When a side cover is off for greasing, the lift's toothed belt can be reached from the side. It runs at up to 2 m/s. We need a guard on each side, the same piece left and right, so 120 a year.

Measure from the middle of the motor plate, forward as minus, and upward from the lift plate on which it lies. The motor plate is 124 wide, 64 long and 8 thick, and slides 3 either way to tension the belt. The belt runs forward from it, between heights 23.5 and 32.5.

Surroundings:
- a round skirt, 148 outside, centred 111.4 in front, round the lift screw's pulley, to which the belt runs; its lower edge is at height 12 with the stage down, and rises with the stage by up to 70
- a switchgear panel 54.6 behind
- the deck's underside at height 41
- on each side a bearing flange, 48 across and 6 high, centred 42 out and 69.4 in front

The guard only has to stop a hand or a loose wire.

An upright sheet on each side covers the belt and the screw's pulley, whether the stage is down or up. It stands on the lift plate by a foot bent outward, and the motor plate slides 76 − 62 = 14 mm inside it, so tensioning the belt doesn't shift it. I cut it by laser from 2 mm galvanised sheet and bend it once; its two ends are alike, so one shape serves both sides, turned end for end.

It reaches from 185 mm in front of the motor plate's middle, about as far as the skirt does, to 45 behind, which leaves 54.6 − 45 = 9.6 mm to the panel. It is 39 mm high, which covers the belt and leaves 2 mm under the deck.

A flat sheet on the motor plate's flank would be simpler, but it would have to end at the skirt, 64 mm in front, and would leave the belt's front end open when the stage is up. From a lift of 23.5 − 12 = 11.5 mm the skirt's lower edge begins to bare the belt, from 32.5 − 12 = 20.5 mm it is above it, and a hand could reach the last 111.4 − 64 = 47 mm of belt and the screw's pulley from the side. So the sheet stands 76 mm from the middle, where it passes 76 − 74 = 2 mm outside the skirt. The bearing flange ends 42 + 24 = 66 mm out, well inside it.

Two M3 x 8 screws hold the foot, 88 mm out and 90 mm either way from the guard's own middle. The foot ends 96 mm out, 6 short of the spacers between lift plate and deck. I ask the lift plate's designer for two M3 threads a side, 8 deep and 88 mm out: one 160 − 111.4 = 48.6 mm in front of the lift screw's axis, the other 111.4 + 20 = 131.4 mm behind it. The motor plate needs no threads for the guard. All outer corners are rounded by 3.

The part in CadQuery (millimetres):

```python
"""Belt guard, drawn as it stands on the right; the left one is turned end for end."""

import cadquery as cq

CLEAR = {3: 3.4, 4: 4.5, 5: 5.5, 6: 6.6, 8: 9}
SIDES = (-1, 1)
GUARD_X = (76, 96)  # the sheet's inner face, 2 outside the skirt, and the foot's edge
GUARD_Y = (-185, 45)
GUARD_H = 39
GUARD_T = 2
GUARD_BEND = 2  # inner radius
GUARD_MIDDLE = sum(GUARD_Y) / 2
GUARD_SCREWS = [(88, GUARD_MIDDLE + s * 90) for s in SIDES]  # even about the middle, so that the guard can be turned

(heel, toe), (front, rear) = GUARD_X, GUARD_Y
outer = heel + GUARD_T
guard = (
    cq.Workplane("XZ", origin=(0, rear, 0))
    .polyline([(heel, 0), (toe, 0), (toe, GUARD_T), (outer, GUARD_T), (outer, GUARD_H), (heel, GUARD_H)])
    .close()
    .extrude(rear - front)
    .edges(cq.NearestToPointSelector((outer, GUARD_MIDDLE, GUARD_T)))
    .fillet(GUARD_BEND)
    .edges(cq.NearestToPointSelector((heel, GUARD_MIDDLE, 0)))
    .fillet(GUARD_BEND + GUARD_T)
    .edges("(|X and >Z) or (|Z and >X)")
    .fillet(3)
)
holes = (
    cq.Workplane("XY")
    .pushPoints(GUARD_SCREWS)
    .circle(CLEAR[3] / 2)
    .extrude(GUARD_T, both=True)
)
guard = guard.cut(holes)

result = guard
```
